The front of a cart's open box is closed by a panel that lifts straight out by hand. The sides stand 578 mm apart and 278 mm high above the deck, and may each lean in by almost 2 mm under load on level ground. Their front rims turn in by 12.5 mm and hold the gate against the cargo. Behind the rims, from 13 to 273 mm above the deck, each side has a track with a slot 4 mm wide, closed 21.5 mm behind the rim. Hinge knuckles along the deck's edges leave 566 mm between them, up to 6 mm high. When the cart tilts 10 degrees forward, a full load leans on the gate with up to 255 N. It is handled with wet, bare hands. Plan for 3,000 a year.

With 2 mm of room on each side for the leaning panels, the gate is 574 mm wide. It is 1.5 mm 5052-H32 sheet, turret punched and bent on a press brake, so it needs no large tool.

Side flanges, 20 mm deep, run in the tracks, and the face bears on both rims. At the bottom the gate narrows to 560 mm to pass between the hinge knuckles. Small wedges below each side flange centre the gate to within 2 mm either way. The flange clears the inner lip of its slot by only 0.5 mm, so between upright sides the hand must find the last 1.5 mm.

A bottom flange stands on the deck and stiffens the lower edge. The top edge is rolled to 12 mm across, which stiffens it and gives bare hands a round edge to lift by. If the roll stopped after three quarters of a turn, its cut edge would lie lowest, 4.5 mm off the sheet, just where the fingers lift. So the roll goes on by 30 degrees, which tucks the edge up to 1.5 mm from the sheet. The six free corners of the flanges, which would be sharp if left square, are rounded to 3 mm. At 294 mm high, it stands 16 mm above the sides. Four beads, 2.5 mm high, form a frame that stiffens the flat middle against the cargo.

The model, in OpenSCAD:

```openscad
// Gate. x across the cart and y up from the deck; flanges, curl and ribs face the bed, +z.

$fn = 96;
eps = 0.01;

SIDES = [-1, 1];
SHEET = 1.5;
BEND_R = 1.5;
FOLD = SHEET + BEND_R;  // outside radius of a brake bend
BED_Y = 289;
RIB_W = 10;
RIB_H = 2.5;
GATE_W = 2 * BED_Y - 4;
GATE_H = 294;
GATE_FLANGE = 20;
CORNER_R = 3;  // on the flanges' free corners, for bare hands
CURL_R = 4.5;
CURL_TUCK = 30;  // degrees past three quarters of a turn, to keep the cut edge from the fingers
GATE_NOTCH_Y = 280;
GATE_NOTCH_Z = [37, 279];
GATE_LEAD_R = 2;
GATE_LEAD = [[GATE_NOTCH_Y, 9], [GATE_W / 2, 25], [GATE_W / 2, 31], [GATE_NOTCH_Y, 31]];  // a wedge on each side that centres the gate as it goes in
GATE_RIB_Y = 235;
GATE_RIB_Z = [36, 252];
GATE_RIB_GAP = 22;
GATE_RIBS = [  // middle, length, angle
    for (z = GATE_RIB_Z) [[0, z], 2 * GATE_RIB_Y + RIB_W, 0],
    for (s = SIDES) [
        [s * GATE_RIB_Y, (GATE_RIB_Z[0] + GATE_RIB_Z[1]) / 2],
        GATE_RIB_Z[1] - GATE_RIB_Z[0] - 2 * GATE_RIB_GAP + RIB_W,
        90
    ]
];

curl = CURL_R + SHEET;
low = GATE_NOTCH_Z[0];
high = GATE_NOTCH_Z[1];

// Points on an arc about c, from angle a to angle b.
function arc(c, r, a, b) =
    let (n = ceil(abs(b - a) * $fn / 360))
    [for (i = [0 : n]) let (w = a + (b - a) * i / n) c + r * [cos(w), sin(w)]];

// A flange that bends up from a sheet's edge: the edge lies along y, the sheet at -x between z = 0 and t.
module flange(length, height, t = SHEET, radius = BEND_R) {
    fold = t + radius;
    intersection() {
        rotate([90, 0, 0])
            linear_extrude(height = length + 2 * eps, center = true)
                polygon(concat(
                    arc([0, fold], fold, -90, 0),
                    [[fold, height], [radius, height]],
                    arc([0, fold], radius, 0, -90),
                    [[-eps, t], [-eps, 0]]
                ));

        // outline with the free corners rounded
        translate([-1, 0, 0])
            rotate([90, 0, 90])
                linear_extrude(height = fold + 2)
                    hull() {
                        translate([-length / 2, -1])
                            square([length, 2]);
                        for (s = SIDES)
                            translate([s * (length / 2 - CORNER_R), height - CORNER_R])
                                circle(r = CORNER_R);
                    }
    }
}

// The body of a punched slot with 45 degree walls; it runs eps below z = 0.
module emboss(length, width, height) {
    hull()
        for (s = SIDES)
            translate([s * (length - width) / 2, 0, -eps])
                cylinder(h = height + eps, r1 = width / 2 + height + eps, r2 = width / 2);
}

module ribs() {
    for (rib = GATE_RIBS)
        translate([rib[0][0], rib[0][1], 0])
            rotate([0, 0, rib[2]])
                emboss(rib[1], RIB_W, RIB_H);
}

module lead() {
    linear_extrude(height = SHEET)
        hull() {
            offset(r = GATE_LEAD_R)
                offset(delta = -GATE_LEAD_R)
                    polygon(GATE_LEAD);
            // the edge on the sheet keeps its sharp corners
            translate(GATE_LEAD[0] - [eps, 0])
                square([eps, GATE_LEAD[3][1] - GATE_LEAD[0][1]]);
        }
}

module top_curl() {
    translate([0, GATE_H - curl, curl])
        rotate([90, 0, 90])
            linear_extrude(height = 2 * GATE_NOTCH_Y, center = true)
                polygon(concat(
                    arc([0, 0], curl, -90, 180 + CURL_TUCK),
                    arc([0, 0], CURL_R, 180 + CURL_TUCK, -90),
                    [[-eps, -CURL_R], [-eps, -curl]]
                ));
}

module gate() {
    difference() {
        union() {
            translate([-GATE_NOTCH_Y, FOLD, 0])
                cube([2 * GATE_NOTCH_Y, GATE_H - curl - FOLD, SHEET]);
            translate([-(GATE_W / 2 - FOLD), low, 0])
                cube([GATE_W - 2 * FOLD, high - low, SHEET]);

            lead();
            mirror([1, 0, 0])
                lead();

            for (s = SIDES)
                translate([s * (GATE_W / 2 - FOLD), (low + high) / 2, 0])
                    rotate([0, 0, 90 - s * 90])
                        flange(high - low, GATE_FLANGE);
            translate([0, FOLD, 0])
                rotate([0, 0, -90])
                    flange(2 * GATE_NOTCH_Y, GATE_FLANGE);

            top_curl();

            translate([0, 0, SHEET])
                ribs();
        }
        ribs();
    }
}

gate();
```
